This lower half of a handheld wire stripper's housing meets the upper half at the motor's axis and takes its contents from above; 5,000 a year. From its nose end it carries a guard bored M34 x 2 at 0 to 10.5 mm, round both halves; a cutter head, 23 mm round, that turns inside the nose; a 19 x 6 mm bearing at 13; a microswitch with two 2 mm holes at 29.5 ± 3.25; its 5.4 mm button, through one side on the seam at 28; a 23 mm fan at 24.5 to 37; a stator, 44 mm round and 38 across flats, at 50 to 75; 15 mm brush holders at 95.5; a 22 mm rubber bearing cup at 105; a speed board 7.6 below the seam at 115 to 172; its thumbwheel, 28 x 4.4 mm, through the other side on the seam at 154; 1.4 mm leads, held in pairs at 39.5, 77.5 and 107; and a 7 mm cord, clamped at 190. Indoors, in dust, it bears 20 N forward at the front bearing, 60 N at the clamp and 0.12 N m at the stator, and keeps a 12 mm finger off parts at 110 V.

The contents are laid in from above, so the shell is one open half, injection moulded. Flame-retardant PA6-GF30 insulates the 110 V parts. The openings for brushes and cord lie on the seam, so the mould needs no slides there.

- **Bearings:** the front seat is 18.94 mm for a 19 mm bearing, and the rear one 21.6 mm for the 22 mm cup, so the closed halves squeeze both. A lip about 1.9 mm thick takes the forward pull, with the upper half's: 20 N / (π × 19 × 1.9 mm²) = 0.2 MPa.
- **Stator:** flats in its seat stop it from turning.
- **Switch and cord:** two pegs enter the switch's holes. A 6.3 mm saddle squeezes the 7 mm cord.
- **Closing:** the guard's thread rings the split nose. Six screw wells run to 3.2 mm from the seam, so short screws close a body 53 mm across.
- **Walls:** 2.4 mm, with air slots about 3 mm wide, too narrow for a finger.

The part in build123d (millimetres):

```python
"""Lower shell.

x = 0 lies 51 mm in front of the nose end, z = 0 is the seam, and +y is the far side.
The half is built upward from the seam and mirrored at the end, to lie below it.
"""

import functools
import math
from build123d import *

LENGTH = 250
BARREL_R, GRIP_R, TAIL_R, FACE_R = 26.5, 25.3, 15.5, 20
NOSE_X, FACE_X, BARREL_X, STEP_X, STEP_L, DOME_X = 51, 63, 70, 134.5, 2.5, 220.5
NOSE_D, NOSE_PITCH, NOSE_END, NOSE_BORE, NECK_D, NECK_ROUND = 34, 2, 61.5, 27.5, 31.4, 1  # guard thread M34 x 2, half on each shell, and the relief behind it
THREAD_X, THREAD_TURNS, THREAD_DEPTH, THREAD_ROOT = 48.9, 7, 1.15, 0.3  # its groove crosses the far seam at THREAD_X
WALL, RIB, DRAFT = 2.4, 1.4, 0.6
LEAN = 0.05  # slope of the end faces, for draft
FLAT_X, FLAT_Z, RAMP_ANGLE, CROWN_R = 171, 19.3, 30, 22.6  # flat round the rear grille, and the crown that rises from it
LABEL_X, LABEL_L, LABEL_W, LABEL_DEPTH = 106, 38.5, 29, 0.6
VENT_XS, VENT_Y, VENT_L, VENT_W = (76.8, 82.3), 12.7, 16, 3
CROSS_VENTS, CROSS_VENT_W = ((166.2, 15.5), (170.8, 18.5)), 2.4  # place and length
GRILLE_X, GRILLE_PITCH, GRILLE_W, GRILLE_COUNT, GRILLE_DEPTH, GRILLE_OPEN, GRILLE_END = 176.5, 3.5, 2.1, 6, 0.8, (182, 213), 227.5
SCREWS = [(x, side * y) for x, y in ((69, 16), (170, 17), (228.5, 14.5)) for side in (1, -1)]
SCREW_D, SCREW_L, SHELL_SCREW_L, PILOT_D, BOSS_D, WELL_D, SPIGOT_H, SCREW_SEAT = 2.9, 9.5, 13, 2.4, 6.2, 6.2, 1.2, 3.2
LIPS = ((93, 132, BARREL_R), (93, 132, -BARREL_R), (173, 185, GRIP_R), (173, 219, -GRIP_R))  # from, to, outer face
LIP_W, LIP_H = 1.1, 1.5
BEARING_XS = (64, 156)
BEARING_D = 19
BEARING_W = 6
BEARING_LIP = 15.5
SEAT_SQUEEZE = 0.06
CUP_D = 22
CUP_L = 7.5
CUP_SQUEEZE = 0.4
FLOAT = 0.1
CORE_X = 101
CORE_L = 25
STATOR_R = 22
STATOR_FLAT = 19
BAFFLE_X = 90.5
BAFFLE_EYE = 18
BRUSH_X = 146.5
SHANK_W = 8.6
HOLDER_Y = 18.5
HOLDER_END = 25.8
HOLDER_D = 15
BRUSH_THREAD = 12
BRUSH_BOSS_D = 16.5
BRUSH_BOSS_Y = 27.4
BUTTON_X = 79
BUTTON_D = 5.4
BUTTON_BOSS_D = 14.5
BUTTON_BOSS_Y = 28.2
BUTTON_SEAT, BUTTON_FLANGE_D, BUTTON_FLANGE_T, STROKE, PLUNGER_STROKE = 25, 11.4, 1.2, 1.4, 0.8  # the switch trips half way through its plunger's stroke
SWITCH_T = 5.8
SWITCH_PITCH = 6.5
SWITCH_FREE = 5.9
PLUNGER_X = -1.5
SHROUD_Y, SHROUD_T, SHROUD_Z, VENT_FLOOR = -13, 1.2, 10.2, 11.5  # a wall and a roof shut the switch off from fan and vents
BUTTON_STOP = BUTTON_SEAT - BUTTON_FLANGE_T - STROKE
SWITCH_X, SWITCH_Y = BUTTON_X - PLUNGER_X, BUTTON_STOP + PLUNGER_STROKE - SWITCH_FREE
WHEEL_X = 205
WHEEL_Y = 13.5
WHEEL_D = 28
WHEEL_W = 4.4
BEZEL_L, BEZEL_W, BEZEL_Y, SCOOP_Y = 38, 14, 27.1, 24.6
JOURNAL_D = 3.4
BOARD_Z = -7.6
BOARD_SCREWS, BOARD_RESTS = ((181, 15), (218, -15)), ((181, -15), (219, 15))
SHIELD_T = 0.5
SHIELD_Z = 9.5
SHIELD_SCREWS = ((176, 0), (218, 0))
LEAD_D, NOTCH_W, NOTCH_MOUTH, NOTCH_RIB = 1.4, 1.2, 1, 5
NOTCHES = {"baffle": (BAFFLE_X, -18, -6), "stator": (CORE_X + CORE_L + 2.5, -22.5, -4.9),
           "near": (BEARING_XS[1] + 2, -14.6, -3.5), "far": (BEARING_XS[1] + 2, 14.6, -2.5)}  # the middle of the pair; the last two flank the rear bearing
GROMMET_HOLE = 10
GROMMET_GROOVE = 1.5
CLAMP_X = 241
CLAMP_Y = 8
CLAMP_BORE = 6.3
LOW = (Align.CENTER, Align.CENTER, Align.MIN)
HIGH = (Align.CENTER, Align.CENTER, Align.MAX)


def turned(*points):
    """A round body about x, from its outline (x, r)."""
    with BuildPart() as body:
        with BuildSketch():
            Polygon(*points, align=None)
        revolve(axis=Axis.X)
    return body.part


def rod(x0, x1, d):
    return Solid.make_cylinder(d / 2, x1 - x0, Plane((x0, 0, 0), x_dir=(0, 0, -1), z_dir=(1, 0, 0)))


def side_rod(x, y0, y1, d0, d1=None):
    """A cylinder or cone across the tool, with its axis in the seam."""
    plane = Plane((x, y0, 0), x_dir=(1, 0, 0), z_dir=(0, y1 - y0, 0))
    return Solid.make_cone(d0 / 2, d1 / 2, abs(y1 - y0), plane) if d1 else Solid.make_cylinder(d0 / 2, abs(y1 - y0), plane)


def rib(x, y, long, wide, tip=0, root=BARREL_R + 1, draft=DRAFT):
    """A drafted block of that size at its tip, which grows toward its root."""
    grow = 2 * abs(root - tip) * math.tan(math.radians(draft))
    with BuildPart() as block:
        with BuildSketch(Plane.XY.offset(root)):
            with Locations((x, y)):
                Rectangle(long + grow, wide + grow)
        extrude(amount=tip - root, taper=draft)
    return block.part


def post(x, y, d, tip=0, root=BARREL_R + 1):
    """A drafted round post of that size at its tip."""
    way = Plane((x, y, tip), z_dir=(0, 0, root - tip))
    return Solid.make_cone(d / 2, d / 2 + abs(root - tip) * math.tan(math.radians(DRAFT)), abs(root - tip), way)


def crown(inset):
    """The swelling under the rear grille."""
    r = CROWN_R - inset
    with BuildPart() as body:
        with BuildSketch():
            with BuildLine():
                Polyline((DOME_X + r, 0), (STEP_X, 0), (STEP_X, r), (DOME_X, r))
                RadiusArc((DOME_X, r), (DOME_X + r, 0), r)
            make_face()
        revolve(axis=Axis.X, revolution_arc=180)
    return body.part


def half_body(inset):
    """Half of the housing's outside (inset 0), or of the room inside it (inset WALL)."""
    barrel, grip, tail = (r - inset for r in (BARREL_R, GRIP_R, TAIL_R))
    neck = (DOME_X + math.sqrt(grip**2 - tail**2), tail)
    if inset:
        front = [(FACE_X + inset - LEAN * FACE_R, 0), (FACE_X + inset, FACE_R - 1), (BARREL_X + 1, barrel)]
        back = [(LENGTH - inset - 0.4, tail), (LENGTH - GROMMET_GROOVE, GROMMET_HOLE / 2), (LENGTH - GROMMET_GROOVE, 0)]
    else:
        lead_in = (NOSE_D - NECK_D) / 2
        front = [(NOSE_X - LEAN * NECK_D / 2, 0), (NOSE_X, NECK_D / 2), (NOSE_X + lead_in, NOSE_D / 2), (NOSE_END - lead_in, NOSE_D / 2), (NOSE_END, NECK_D / 2),
                 (FACE_X - LEAN * lead_in, NECK_D / 2), (FACE_X + LEAN * (FACE_R - NOSE_D / 2), FACE_R), (BARREL_X, barrel)]
        back = [(LENGTH - LEAN * (tail - GROMMET_HOLE / 2), tail), (LENGTH + LEAN * GROMMET_HOLE / 2, 0)]
    step = STEP_X - inset / 4
    with BuildPart() as body:
        with BuildSketch() as outline:
            with BuildLine():
                Polyline(neck, *back, *front, (step, barrel), (step + STEP_L, grip), (DOME_X, grip))
                RadiusArc((DOME_X, grip), neck, grip)
            make_face()
            if not inset:
                fillet(outline.vertices().sort_by_distance((*back[0], 0))[0], 1.5)
                fillet(outline.vertices().filter_by_position(Axis.X, NOSE_END, FACE_X).group_by(Axis.Y)[0], NECK_ROUND)
        revolve(axis=Axis.X, revolution_arc=180)
        with BuildPart(mode=Mode.SUBTRACT):  # ramp and flat round the crown
            x, z = FLAT_X - inset / 4, FLAT_Z - inset
            run = 10 / math.tan(math.radians(RAMP_ANGLE))
            with BuildSketch(Plane.XZ):
                Polygon((x, z), (LENGTH, z), (LENGTH, z + 10), (x - run, z + 10), align=None)
            extrude(amount=BARREL_R, both=True)
            add(crown(inset), mode=Mode.SUBTRACT)
        if inset:  # round where ramp and flat meet the wall
            middles = [(edge, edge @ 0.5) for edge in body.edges()]
            on_wall = [(edge, at) for edge, at in middles if Vector(max(at.X - DOME_X, 0), at.Y, at.Z).length > grip - 0.1]
            rim = [edge for edge, at in on_wall if at.X > x - run and at.Z > z - 0.1]
            fillet(rim, WALL / 2)
    return body.part


def thread_groove(lower):
    """The half turns of the guard thread's groove in one shell; each runs out through the seam at both ends."""
    flank, past = (THREAD_DEPTH + 0.2) * math.tan(math.radians(30)), 0.05
    with BuildPart() as groove:
        with BuildLine():
            Helix(NOSE_PITCH, (0.5 + 2 * past) * NOSE_PITCH, NOSE_D / 2)
        with BuildSketch(Plane.XZ):
            root, mouth = NOSE_D / 2 - THREAD_DEPTH, NOSE_D / 2 + 0.2
            Polygon((root, -THREAD_ROOT / 2), (mouth, -THREAD_ROOT / 2 - flank), (mouth, THREAD_ROOT / 2 + flank), (root, THREAD_ROOT / 2), align=None)
        sweep(is_frenet=True)
    turns = [k + lower / 2 - past for k in range(THREAD_TURNS - lower)]
    return [Plane.YZ.offset(THREAD_X + turn * NOSE_PITCH) * Rot(0, 0, 360 * turn) * groove.part for turn in turns]


@functools.cache
def shell_room(lower):
    """All that is hollow in a half shell, seen from the seam: the room less its ribs and bosses, with seats and openings."""
    front, rear = BEARING_XS
    cup_ribs = (rear + 2, rear + CUP_L)
    with BuildPart() as room:
        add(half_body(WALL))
        with BuildPart(mode=Mode.SUBTRACT):  # ribs and bosses
            add(rib(front + BEARING_W, 0, WALL, 2 * BARREL_R))
            add([rib(front + BEARING_W / 2, side * BEARING_D / 4, BEARING_W, RIB) for side in (1, -1)])
            add([rib(x - BOSS_D / 2, y, BOSS_D / 2, BOSS_D - WALL) for x, y in SCREWS[:2]])
            add([rib(x, 0, WALL, CUP_D + 3) for x in cup_ribs])
            add([rib(sum(cup_ribs) / 2, side * CUP_D / 3, cup_ribs[1] - cup_ribs[0], RIB) for side in (1, -1)])
            for x in (CORE_X, CORE_X + CORE_L):
                add(rib(x, 0, WALL, 34))
            add(rib(BAFFLE_X, 0, RIB, 2 * BARREL_R))
            add(rib((front + BEARING_W + BAFFLE_X) / 2, SHROUD_Y, BAFFLE_X - front - BEARING_W, SHROUD_T))
            add(rib(sum(VENT_XS) / 2, SHROUD_Y - 6, VENT_XS[1] - VENT_XS[0] + VENT_W + 2 * SHROUD_T, 13.6, SHROUD_Z, draft=3))
            for side in (1, -1):
                add(rib(BRUSH_X, side * (HOLDER_Y - 0.15 - RIB / 2), HOLDER_D, RIB))
                add(rib(SWITCH_X + side * SWITCH_PITCH / 2, -SWITCH_Y - 3.7, 1.9, 10, SWITCH_T / 2 + (0 if lower else 0.15)))
            for x, y in SCREWS:
                add(post(x, y, WELL_D + 2 * RIB if lower else BOSS_D))
            for x, y in SCREWS[2:]:
                add(rib(x, y + math.copysign(6, y), RIB, 12, 2))
            if lower:
                add(rib(CLAMP_X, 0, WALL, 2 * TAIL_R))
                add([rib(x, y, RIB, NOTCH_RIB) for x, y, _ in NOTCHES.values()])
                add(rib(VENT_XS[0] - 3.8, SHROUD_Y - 6.4, 3, 12.8, SHROUD_Z))  # joins the switch's roof to the screw's well
                add([post(CLAMP_X, y, BOSS_D) for y in (CLAMP_Y, -CLAMP_Y)])
                add([post(x, y, BOSS_D, -BOARD_Z) for x, y in BOARD_SCREWS])
                add([post(x, y, 2.4, -BOARD_Z) for x, y in BOARD_RESTS])
            else:
                add(post(WHEEL_X, WHEEL_Y, JOURNAL_D + 2.8, WHEEL_W / 2 + 0.3))
                add([post(x, y, BOSS_D, SHIELD_Z + SHIELD_T) for x, y in SHIELD_SCREWS])
        add(turned((NOSE_X - 3, 0), (NOSE_X - 3, NOSE_BORE / 2), (NOSE_END, NOSE_BORE / 2), (NOSE_END + 1.5, 0)))  # room for the head
        add(rod(front - 0.05, front + BEARING_W + 0.05, BEARING_D - SEAT_SQUEEZE))  # seat for the front bearing 626, which the front screws draw shut
        add(rod(rear, rear + CUP_L + FLOAT, CUP_D - CUP_SQUEEZE))  # seat for the rear bearing's cup
        add([rod(x - 2, x + BEARING_W + 3.5, BEARING_LIP) for x in BEARING_XS])
        with BuildSketch(Plane.YZ.offset(CORE_X - 0.1)):
            Circle(STATOR_R)
            Rectangle(2 * BARREL_R, 2 * STATOR_FLAT, mode=Mode.INTERSECT)
        extrude(amount=CORE_L + 0.2)
        add([rod(CORE_X - 2, CORE_X - 0.1, 2 * STATOR_FLAT + 2), rod(CORE_X + CORE_L + 0.1, CORE_X + CORE_L + 2, 2 * STATOR_FLAT + 2)])
        add(rod(BAFFLE_X - 1.2, BAFFLE_X + 1.2, BAFFLE_EYE))
        for side in (1, -1):
            add(rib(BRUSH_X, side * (HOLDER_Y - 1), SHANK_W + 0.1, 3, SHANK_W / 2 + 0.05, -1))
            add(side_rod(BRUSH_X, side * (HOLDER_Y - 0.05), side * (HOLDER_END + 0.05), HOLDER_D + 0.1))
            add(side_rod(BRUSH_X, side * HOLDER_END, side * (BRUSH_BOSS_Y + 2), BRUSH_THREAD + 0.4))
        add(side_rod(BUTTON_X, -BUTTON_STOP, -BUTTON_SEAT, BUTTON_FLANGE_D + 1.2))  # the flange stops on the switch's ribs
        add(side_rod(BUTTON_X, -BUTTON_SEAT, -BUTTON_BOSS_Y - 2, BUTTON_D + 0.2))
        add(post(WHEEL_X, WHEEL_Y, WHEEL_D + 1, WHEEL_W / 2 + 0.4, -1))
        with BuildSketch(Plane.XZ.offset(-SCOOP_Y)):  # scoop for the thumb
            with Locations((WHEEL_X, 0)):
                Trapezoid(BEZEL_L - 11, WHEEL_W / 2 + 1.5, 85, align=LOW[1:])
        with BuildSketch(Plane.XZ.offset(-BEZEL_Y - 2)):
            with Locations((WHEEL_X, 0)):
                Trapezoid(BEZEL_L + 2, BEZEL_W / 2, 85, align=LOW[1:])
        loft()
        add(rod(LENGTH - 3, LENGTH + 2, GROMMET_HOLE))
        if lower:
            add(rod(CLAMP_X - 2, CLAMP_X + 2, CLAMP_BORE))
            for x, y, z in NOTCHES.values():  # a slot with a flared mouth
                add([rib(x, y, WALL, NOTCH_W, LEAD_D - z, -1), rib(x, y, WALL, NOTCH_W - 0.2, NOTCH_MOUTH, -0.5, 25)])
            add([post(x, y, BOSS_D + 0.3, SPIGOT_H, -1) for x, y in SCREWS[:1] + SCREWS[-1:]])
            add([post(CLAMP_X, y, PILOT_D - 0.1, SCREW_L - 1, -1) for y in (CLAMP_Y, -CLAMP_Y)])
            add([post(x, y, PILOT_D - 0.1, SCREW_L - BOARD_Z - 0.6, 0) for x, y in BOARD_SCREWS])
        else:
            add([post(x, y, PILOT_D - 0.15, SHELL_SCREW_L, -1) for x, y in SCREWS])
            add([post(WHEEL_X, WHEEL_Y, JOURNAL_D + 0.3, 15, 0)])
            add([post(x, y, PILOT_D - 0.1, SHIELD_Z + SCREW_L + 0.6, SHIELD_Z) for x, y in SHIELD_SCREWS])
            for x0, x1, y in LIPS:
                add(rib((x0 + x1) / 2, y - math.copysign(WALL - LIP_W / 2 + 0.2, y), x1 - x0 + 0.4, LIP_W + 0.6, LIP_H + 0.2, -1))
    return room.part


def half_shell(lower):
    with BuildPart() as shell:
        add(half_body(0))
        for side in (1, -1):
            add(side_rod(BRUSH_X, side * (GRIP_R - 2.2), side * BRUSH_BOSS_Y, BRUSH_BOSS_D + 2, BRUSH_BOSS_D))
        add(side_rod(BUTTON_X, -BARREL_R + 2, -BUTTON_BOSS_Y, BUTTON_BOSS_D + 1, BUTTON_BOSS_D))
        add(rib(WHEEL_X, BEZEL_Y - 2.1, BEZEL_L - 0.2, 4, BEZEL_W / 2, 0, 1))  # frame round the thumbwheel
        split(bisect_by=Plane.XY)
        with BuildPart(mode=Mode.SUBTRACT) as label:
            with BuildSketch():
                with Locations((LABEL_X, 0)):
                    RectangleRounded(LABEL_L, LABEL_W, 2.5)
            extrude(amount=BARREL_R + 1)
            add(rod(BARREL_X, STEP_X, 2 * (BARREL_R - LABEL_DEPTH)), mode=Mode.SUBTRACT)
            chamfer(label.faces().filter_by(GeomType.CYLINDER).sort_by(SortBy.AREA)[-1].edges(), 1.5 * LABEL_DEPTH)
        with BuildPart(mode=Mode.SUBTRACT):  # grooves of the rear grille
            with BuildSketch():
                with Locations(((GRILLE_X + LENGTH) / 2, 0)), GridLocations(0, GRILLE_PITCH, 1, GRILLE_COUNT):
                    SlotOverall(LENGTH - GRILLE_X, GRILLE_W)
                with Locations((GRILLE_END - 40, 0)):
                    SlotOverall(80, (GRILLE_COUNT + 0.5) * GRILLE_PITCH, mode=Mode.INTERSECT)
            extrude(amount=BARREL_R)
            add(crown(GRILLE_DEPTH), mode=Mode.SUBTRACT)
        if not lower:  # air inlets; under the board the grille is blind
            with BuildSketch(Plane.XY.offset(FLAT_Z - WALL - 0.5)):
                with Locations((sum(GRILLE_OPEN) / 2, 0)), GridLocations(0, GRILLE_PITCH, 1, GRILLE_COUNT):
                    Rectangle(GRILLE_OPEN[1] - GRILLE_OPEN[0], GRILLE_W)
                for x, long in CROSS_VENTS:
                    with Locations((x, 0)):
                        SlotOverall(long, CROSS_VENT_W, rotation=90)
            extrude(amount=10, mode=Mode.SUBTRACT)
        with BuildSketch(Plane.XY.offset(BARREL_R)):  # air outlets round the fan
            with Locations([(x, y) for x in VENT_XS for y in (VENT_Y, -VENT_Y)]):
                SlotOverall(VENT_L + 0.2, VENT_W + 0.1, rotation=90)
        extrude(amount=VENT_FLOOR - BARREL_R, taper=1, mode=Mode.SUBTRACT)
        add(shell_room(lower), mode=Mode.SUBTRACT)
    return shell.part


@functools.cache
def make_lower_shell():
    with BuildPart() as shell:
        add(half_shell(True))
        for x0, x1, y in LIPS:
            with Locations(((x0 + x1) / 2, y - math.copysign(WALL - LIP_W / 2, y))):
                Box(x1 - x0, LIP_W, LIP_H, align=HIGH)
        with Locations([(SWITCH_X + side * SWITCH_PITCH / 2, -SWITCH_Y, SWITCH_T / 2) for side in (1, -1)]):
            Cylinder(0.95, 3, align=HIGH)  # pegs for the switch
        add([post(x, y, WELL_D, SCREW_SEAT) for x, y in SCREWS], mode=Mode.SUBTRACT)
        with Locations(*SCREWS):
            Cylinder(SCREW_D / 2 + 0.2, SCREW_SEAT, align=LOW, mode=Mode.SUBTRACT)
        mirror(about=Plane.XY, mode=Mode.REPLACE)
        add(thread_groove(True), mode=Mode.SUBTRACT)
    return shell.part


result = make_lower_shell()
```
